A piston's 3 mm stroke must drive two gripper jaws in opposite directions, both ways, without twisting. This part links them. Heights are from the middle of its head, on the piston axis.

- Jaws: one on each side, with slots 2.700 mm wide sloping at +45 and −45 degrees. Slot floors are 6.82 mm apart. Between them is a pocket 4.5 mm across and 7.8 mm long, which the jaws shift by 3 mm. Its top is at 5.4 mm with the jaws open, and the upper corner that the rising head nears is cut away by the slot's round end, of 1.35 mm radius.
- Bush: bore 4.00 mm, top at −2.3 mm with the jaws open.
- Piston: seats on the lower end at −15.3 mm in a 4 mm socket, held by an M2 screw that enters about 2.6 mm.
- A rubber rod seal is pushed on over the lower end.
- Thrust: 76 N up, 66 N down.
- Greased, in clean air.
- 2,000 a year.

Rod and head are one piece, so no joint adds play between the bush and the jaws. The material is 16MnCr5: turned, milled on the head, case-hardened and ground.

The head is a 4.4 × 4.4 mm web, 4.2 mm thick, which clears the pocket by 0.15 mm a side. One oblique rib stands on each face. At 2.685 mm wide, the ribs have 0.015 mm of play in their slots. They measure 6.8 mm across the crests, which bear on the slot floors with 0.01 mm a side and resist twist. Each flank carries 38 × √2 = 54 N.

The rod is 3.99 mm, for 0.01 mm of play in the bush. Its end has a 30 degree lead-in that spares the seal, and an M2 thread 4 mm deep. The 66 N pull puts about 32 MPa on the screw.

CAD program (CadQuery, mm):

```python
"""Wedge. Piston rod with a web, which has one oblique rib on each face; the origin is the middle of the web."""

from math import radians, tan
import cadquery as cq

LEAD_IN = 0.3
RAMP_ANGLE = 30  # of the rod end's lead-in for the seal, from the axis
RAMP_L = LEAD_IN / tan(radians(RAMP_ANGLE))
STROKE = 3  # of the piston, and of each jaw
M2 = 2
TAP_DRILL = {M2: 1.6}
POINT_ANGLE = 140
ROD_HOLE = 4
ROD_D = ROD_HOLE - 0.01
FOOT_H = 0.8
SKIRT_H = 3.4
HUB_H = 0.4
SOCKET_DEPTH = 2
PISTON_H = FOOT_H + SKIRT_H + HUB_H
COLLAR_T = 0.5
GLAND_W = 2.1
LIP_T = 0.7
GLAND_DEPTH = COLLAR_T + GLAND_W
FLANGE_T = GLAND_DEPTH + LIP_T
BORE_DEPTH = FLANGE_T + STROKE + PISTON_H
WEDGE_ANGLE = 45  # a rising piston draws the jaws together
HEAD_L, HEAD_H, WEB_T, HOOK_W, HEAD_CORNER, CREST_EDGE = 4.4, 4.4, 4.2, 6.8, 0.3, 0.2
SLOT_W = 2.7
RIB_PLAY = 0.015
HEAD_Z = 7  # with the jaws open
ROD_THREAD, ROD_DRILL = 4, 4.6
RIB_W = SLOT_W - RIB_PLAY
ROD_END = PISTON_H - SOCKET_DEPTH - BORE_DEPTH - HEAD_Z


def point_length(d):
    return d / 2 / tan(radians(POINT_ANGLE / 2))


def drilled(d, depth):
    """A blind hole with its drill point, from z = 0 down."""
    return (
        cq.Workplane("XZ")
        .polyline([(0, 0), (0, -depth - point_length(d)), (d / 2, -depth), (d / 2, 0)])
        .close()
        .revolve(360, (0, 0), (0, 1))
    )


def head_outline():
    return cq.Sketch().rect(HEAD_L, HEAD_H).vertices(">Y").chamfer(HEAD_CORNER).reset()


def rib_outline(side):
    return head_outline().rect(2 * HEAD_L, RIB_W, angle=90 + side * WEDGE_ANGLE, mode="i")


rod = (
    cq.Workplane("XZ")
    .polyline([
        (0, -HEAD_H / 2),
        (ROD_D / 2, -HEAD_H / 2),
        (ROD_D / 2, ROD_END + RAMP_L),
        (ROD_D / 2 - LEAD_IN, ROD_END),
        (0, ROD_END),
    ])
    .close()
    .revolve(360, (0, 0), (0, 1))
    .cut(drilled(TAP_DRILL[M2], ROD_DRILL).rotate((0, 0, 0), (1, 0, 0), 180).translate((0, 0, ROD_END)))
    .faces("<Z")
    .workplane(origin=(0, 0, ROD_END))
    .hole(M2, ROD_THREAD)
)

web = cq.Workplane("XZ").placeSketch(head_outline()).extrude(WEB_T / 2, both=True)
wedge = rod.union(web)
for side in (-1, 1):
    rib = cq.Workplane("XZ").placeSketch(rib_outline(side)).extrude(-side * HOOK_W / 2)
    wedge = wedge.union(rib)

result = wedge.faces("<Y or >Y").edges().chamfer(CREST_EDGE)
```
